This rod links a crank to the tail of a robot's forearm and tilts it. Datum: the lower pin's axis, with z along the rod and x forward.

- Pins: 40 mm, parallel, at z = 0 and 1,050. Each carries two taper roller bearings, 68 mm outside and 19 mm wide, between lugs 56 mm apart.
- Crank hub: a drum of 158 mm radius, centred 410 mm from the lower pin. It swings in front of the rod until its centre lies 25° from the line of the pins.
- Stop buffer: 62 x 150 x 16 mm, on the rod's front from z = 250 to 400, with M8 screws at z = 267 and 303. The hub must meet it about 1° later, with up to 47 kN.
- Counterweight: up to 200 kg, against a face at x = -170, with four M16 bolts at z = 480 and 630, 22 mm either side of the middle.

The pull or push reaches 56 kN in work and 101 kN at peak. It works in coolant mist and dust. 300 a year.

The hub decides the shape. A straight rod with its front face 34 mm ahead of the pins would meet the hub, through the buffer, at about 30°. So the rod bows backward: its front lies at x = -8 from z = 240 to 440, and contact comes at 24°.

The bow turns the pull into bending, so the middle is a deep box, up to 160 x 88 mm, hollow, with two windows that hold the core and let the sand out. Even beside the windows the stress stays near 60 MPa at 101 kN.

The eyes are weaker. At 92 mm outside and 48 mm wide, they keep about 1,220 mm² beside the bearings, or 83 MPa. That suits ductile iron, and sand casting gives bow, hollow and eyes in one piece.

An 8 mm rib in each eye separates the two bearing seats, which are bored from both sides. A thick pad carries the counterweight's threads.

The model, in build123d:

```python
"""Rear rod."""

import math
from collections import namedtuple
from functools import cache
from build123d import *

ARM_LENGTH = 1050
PITCH = {3: 0.5, 4: 0.7, 5: 0.8, 6: 1, 8: 1.25, 10: 1.5, 12: 1.75, 16: 2, 20: 2.5}
LEAD_IN = 0.8
Holes = namedtuple("Holes", "at d depth pitch sink_d sink through reamed flat", defaults=(0, 0, 0, False, False, False))
Seat = namedtuple("Seat", "at steps open")  # steps: (diameter, depth) from the face down; open: the cored opening under the last floor
Bearing = namedtuple("Bearing", "name bore outside width grams")


def on_x(x, y=0, z=0, way=1):
    return Plane((x, y, z), (0, 1, 0), (way, 0, 0)).location


def on_y(y, x=0, z=0, way=1):
    return Plane((x, y, z), (1, 0, 0), (0, way, 0)).location


def lift(z, turn=0):
    return Pos(0, 0, z) * Rot(0, 0, turn)


def tapped(at, size, depth, through=False, pitch=0):
    return Holes(at, size, depth, pitch or PITCH[size], through=through)


def housed(bearing):
    """The bore that takes its outer ring, N7."""
    return bearing.outside - 0.02


ROD_BEARING = Bearing("taper roller bearing 32008", 40, 68, 19, 270)
EYE_R = 46
EYE_HALF = 24
ROD_RIB = 4
ROD_ROWS = [(30, -44, 34, 22), (75, -66, 36, 24), (150, -98, 16, 42), (240, -128, -8, 44), (440, -168, -8, 44), (700, -112, 2, 44), (830, -84, 18, 42), (975, -54, 38, 24), (1020, -40, 34, 22)]
ROD_PAD = -170
ROD_BUFFER_AT = 325
ROD_BUFFER_SCREWS = (-58, -22)
WEIGHT_BOLTS = [(y, z) for y in (-22, 22) for z in (480, 630)]


def outline(points):
    """A face through corners (x, y) or (x, y, radius)."""
    ends = []
    for before, corner, after in zip(points[-1:] + points[:-1], points, points[1:] + points[:1]):
        at, r = Vector(*corner[:2]), corner[2] if len(corner) > 2 else 0
        back, on = (Vector(*before[:2]) - at).normalized(), (Vector(*after[:2]) - at).normalized()
        half = math.acos(max(-1, min(1, back.dot(on)))) / 2
        ends.append((at + back * (r / math.tan(half)), at + (back + on).normalized() * (r / math.sin(half) - r), at + on * (r / math.tan(half))) if r else (at, None, at))
    edges = []
    for (start, middle, end), following in zip(ends, ends[1:] + ends[:1]):
        edges += [Edge.make_three_point_arc(start, middle, end)] if middle is not None else []
        edges += [Edge.make_line(end, following[0])] if (end - following[0]).length > 1e-6 else []
    return Face(Wire(edges))


def oblong(x0, x1, y0, y1, r=0):
    return outline([(x1, y1, r), (x0, y1, r), (x0, y0, r), (x1, y0, r)])


def centred(size, r=0, at=(0, 0)):
    return oblong(at[0] - size[0] / 2, at[0] + size[0] / 2, at[1] - size[1] / 2, at[1] + size[1] / 2, r)


def disc(d, at=(0, 0)):
    return Face(Wire.make_circle(d / 2, Plane((*at, 0))))


ADD = Mode.ADD
CUT = Mode.SUBTRACT


def revolved(section, at=Pos()):
    return at * Solid.revolve(Plane.XZ * outline(list(section)), 360, Axis.Z)


def turn(section, at=Pos(), mode=ADD):
    revolve(at * (Plane.XZ * outline(list(section))), Axis(at), mode=mode)


def pad(face, start, end, at=Pos(), mode=ADD):
    """Extrudes a sketch along the z axis of at."""
    extrude(at * lift(start) * face, end - start, dir=Plane(at).z_dir, mode=mode)


def across(face, y0, y1, mode=ADD):
    """Extrudes a side view (x, z) from y0 to y1."""
    pad(face, -y0, -y1, on_y(0, way=-1), mode)


def along(face, x0, x1, mode=ADD):
    """Extrudes an end view (y, z) from x0 to x1."""
    pad(face, x0, x1, on_x(0), mode)


def flow(rows, mode=ADD, ruled=False):
    """Lofts through rows (z, sketch)."""
    add(Solid.make_loft([(lift(z) * face).outer_wire() for z, face in rows], ruled), mode=mode)


def drill(groups):
    tools = []
    for h in groups:
        top = [(h.sink_d / 2, 0), (h.sink_d / 2, -h.sink), (h.d / 2, -h.sink)] if h.sink else [(h.d / 2, 0)]
        tool = revolved([(0, 0), *top, (h.d / 2, -h.depth - h.through), (0, -h.depth - h.through)])
        tools += [at * tool for at in h.at]
    if tools:
        add(tools, mode=CUT)


def bore(seats):
    for seat in seats:
        mouth = seat.steps[0][0] / 2
        floors = [LEAD_IN] + [depth for _, depth in seat.steps]
        walls = [(d / 2, -z) for (d, depth), top in zip(seat.steps, floors) for z in (top, depth)]
        turn([(0, 0), (mouth + LEAD_IN, 0), *walls, (0, -floors[-1])], seat.at, CUT)


@cache
def rear_rod_casting():
    with BuildPart() as rod:
        flow([(z, oblong(rear, front, -half, half, 8)) for z, rear, front, half in ROD_ROWS], ruled=True)
        across(oblong(ROD_PAD, -110, 450, 660, 6), -40, 40)
        for z in (0, ARM_LENGTH):
            across(disc(2 * EYE_R, (0, z)), -EYE_HALF, EYE_HALF)
            across(disc(ROD_BEARING.outside - 8, (0, z)), -EYE_HALF, EYE_HALF, CUT)
        room = [(130, -70, 4, 20), (240, -112, -30, 30), (440, -136, -30, 30), (670, -104, -14, 30), (830, -70, 4, 28), (900, -54, 12, 18)]
        flow([(z, oblong(rear, front, -half, half, 8)) for z, rear, front, half in room], CUT, True)
        for z in (300, 790):
            along(centred((40, 70), 18, (0, z)), -190, -60, CUT)
    return rod.part


REAR_ROD_SEATS = [Seat(on_y(side * EYE_HALF, 0, z, side), [(housed(ROD_BEARING), EYE_HALF - ROD_RIB)], ROD_BEARING.outside - 8) for side in (1, -1) for z in (0, ARM_LENGTH)]
REAR_ROD_HOLES = [tapped([on_x(ROD_PAD, y, z, -1) for y, z in WEIGHT_BOLTS], 16, 66, True), tapped([on_x(-8, 0, ROD_BUFFER_AT + z) for z in ROD_BUFFER_SCREWS], 8, 22, True)]
casting = rear_rod_casting()
seats = REAR_ROD_SEATS
holes = REAR_ROD_HOLES

with BuildPart() as piece:
    add(casting)
    bore(seats)
    drill(holes)

result = piece.part
```
